Design the end closure of a vacuum tank that rides on a lifting beam.

- The tank's shell is 610 mm in outside diameter with a 4 mm wall; the closure is joined to its rim, airtight.
- Inside is up to full vacuum, so 0.1 MPa presses from outside. The tank is pumped down and topped up many times a day.
- A threaded boss, 48 mm in diameter with a 39.8 mm spigot 4 mm long, sits on the tank's axis and carries a valve or a plug.
- The beam hangs from a crane, so mass counts.
- Sixteen a year, from a shop without a large press.

A flat disc of 4 mm would see about 0.75 × 0.1 × (301/4)² = 425 MPa under full vacuum, far past the yield of mild steel. A dished end carries the pressure in its skin: 0.1 × 612 / (2 × 4) ≈ 8 MPa in the crown. That stress is compression, so the crown must not buckle either: a perfect sphere would do so at 1.21 × 210,000 × (4/612)² ≈ 11 MPa, and a tenth of that, to allow for the flaws of a spun shape, is still eleven times the load. The end can therefore keep the shell's 4 mm, which also makes the joint a plain butt between equal walls.

I choose the usual torispherical form: crown radius 610 mm, knuckle 61 mm inside, and a 20 mm straight skirt that keeps the weld away from the bend. The whole closure is 140 mm deep.

It is spun from S235 sheet over a mandrel. For sixteen a year that needs one simple former and no press tool. A 40 mm hole in the middle centres the boss by its spigot for welding.

The part in build123d (millimetres):

```python
"""Tank head."""

from math import atan2, cos, degrees, sqrt
from build123d import *

TANK_D = 610
TANK_T = 4
CROWN_R, KNUCKLE_R, SKIRT = TANK_D, 61, 20  # torispherical head, DIN 28011
BOSS_HOLE = 40
KNUCKLE = atan2(TANK_D / 2 - TANK_T - KNUCKLE_R, sqrt((CROWN_R - KNUCKLE_R) ** 2 - (TANK_D / 2 - TANK_T - KNUCKLE_R) ** 2))
CROWN_Z = SKIRT - (CROWN_R - KNUCKLE_R) * cos(KNUCKLE)  # the crown's centre

with BuildPart() as head:
    with BuildSketch(Plane.XZ):
        with BuildLine():
            for wall in (0, TANK_T):
                side = TANK_D / 2 - TANK_T + wall
                Line((side, 0), (side, SKIRT))
                CenterArc((side - KNUCKLE_R - wall, SKIRT), KNUCKLE_R + wall, 0, 90 - degrees(KNUCKLE))
                CenterArc((0, CROWN_Z), CROWN_R + wall, 90 - degrees(KNUCKLE), degrees(KNUCKLE))
            Line((TANK_D / 2 - TANK_T, 0), (TANK_D / 2, 0))
            Line((0, CROWN_Z + CROWN_R), (0, CROWN_Z + CROWN_R + TANK_T))
        make_face()
    revolve()
    Hole(BOSS_HOLE / 2)

result = head.part
```
